- Carries a brake's floating friction disc on the motor shaft and passes 14.5 N m of holding torque.
- Datum: the shaft shoulder that the hub stands against, z = 0 mm.
- Shaft: 25 g6, key 8 x 7 x 18, its top 15.5 mm from the axis; a circlip closes the seat at z = 20.
- Disc: phenolic, with 18 internal involute teeth, module 2.5, 20°, inner diameter 42.5 mm. Its tooth spaces reach out to 49.8 mm and are 0.15 mm wider than nominal at each flank, for play on a hub with teeth of nominal thickness. The teeth lie between z = 5.1 and 9.5, the first 0.8 mm being a lead-in, and the disc must slide freely.
- A fixed end plate with a 53 mm bore surrounds the hub at z = 1 to 4.8.
- From z = 9.8 the armature, and then the magnet core, leave a 39 mm bore.
- Runs at up to 5,000 rpm, dry and dusty.
- 3,000 a year.

The disc's teeth are the soft partner, so the hub should be hard-wearing and smooth: C45, turned from bar, broached for the key and hobbed.

Eighteen teeth share the load. At 22.5 mm pitch radius, 14.5 N m is 644 N, which presses the phenolic with only about 4 MPa.

The teeth are 9 mm long and stop 0.8 mm short of the armature, whose bore they could not pass. Behind them the hub drops to a 36 mm boss. That clears the 39 mm bores by 1.5 mm, and it is smaller than the tooth roots, 38.75 mm, so the hob runs out freely. The boss also gives the key its full length and fills the seat to the circlip at 20 mm.

The tips are turned to 49 mm, 2 mm inside the end plate. Their rear corners are chamfered, so that the disc finds its way on. The keyway leaves 0.3 mm above the key and, at its corners, 1.7 mm of wall in the boss.

The model, in FreeCAD:

```python
"""Brake hub."""

import math

import FreeCAD as App
import Part
from FreeCAD import Vector

LEAD = 0.6  # lead-in chamfers
HUB_SEAT_D = 25
KEY_W = 8
HUB_L = 20
HUB_TEETH_L = 9
HUB_BOSS_D = 36
HUB_MODULE = 2.5
HUB_TEETH = 18
HUB_TIP_D = 49


def polar(radius, angle):
    return Vector(radius * math.cos(math.radians(angle)), radius * math.sin(math.radians(angle)), 0)


def half_section(corners):
    points = [Vector(x, 0, z) for x, z in corners]
    return Part.Face(Part.makePolygon(points + points[:1]))


def spline_outline(root, tip, play):
    """Involute teeth at 20 degrees, thicker by play on each flank."""
    pitch = HUB_MODULE * HUB_TEETH / 2
    base = pitch * math.cos(math.radians(20))

    def half_angle(r):
        pressure = math.acos(base / max(r, base))
        return math.degrees(math.pi / 2 / HUB_TEETH + play / pitch + math.tan(math.radians(20)) - math.radians(20) - math.tan(pressure) + pressure)

    radii = [max(root, base) + (tip - max(root, base)) * t for t in (0, 0.4, 1)]
    foot = half_angle(base) + (1.5 if root < base else 0)
    edges = []
    for middle in range(0, 360, 360 // HUB_TEETH):
        for side in (1, -1):
            edges.append(Part.Arc(*[polar(r, middle + side * half_angle(r)) for r in radii]).toShape())
            if root < base:
                edges += Part.makePolygon([
                    polar(base, middle + side * half_angle(base)),
                    polar(root + 0.5, middle + side * half_angle(base)),
                    polar(root, middle + side * foot),
                ]).Edges
        edges.append(Part.Arc(*[polar(tip, middle + side * half_angle(tip)) for side in (-1, 0, 1)]).toShape())
        start = foot if root < base else half_angle(root)
        edges.append(Part.Arc(*[polar(root, middle + angle) for angle in (start, 180 / HUB_TEETH, 360 / HUB_TEETH - start)]).toShape())
    return Part.Face(Part.Wire(Part.sortEdges(edges)[0]))


HUB_OUTSIDE = [(HUB_BOSS_D / 2 - 0.5, HUB_L), (HUB_BOSS_D / 2, HUB_L - 0.5), (HUB_BOSS_D / 2, HUB_TEETH_L), (HUB_TIP_D / 2 - LEAD, HUB_TEETH_L), (HUB_TIP_D / 2, HUB_TEETH_L - LEAD), (HUB_TIP_D / 2, 0)]
HUB_INSIDE = [(HUB_SEAT_D / 2 + LEAD, 0), (HUB_SEAT_D / 2, LEAD), (HUB_SEAT_D / 2, HUB_L)]
HUB_KEYWAY = HUB_SEAT_D / 2 + 3.3

teeth = spline_outline(HUB_MODULE * (HUB_TEETH / 2 - 1.25), HUB_TIP_D / 2 + 0.1, 0).extrude(Vector(0, 0, HUB_L))

# the seam of the turned body lies in a tooth gap, beside the keyway's middle
profile = half_section(HUB_OUTSIDE + HUB_INSIDE)
profile.rotate(Vector(0, 0, 0), Vector(0, 0, 1), 180 / HUB_TEETH)
turned = profile.revolve(Vector(0, 0, 0), Vector(0, 0, 1), 360)

keyway = Part.makeBox(HUB_KEYWAY, KEY_W + 0.02, HUB_L, Vector(0, -(KEY_W + 0.02) / 2, 0))

result = teeth.common(turned).cut(keyway)
Part.show(result)
```
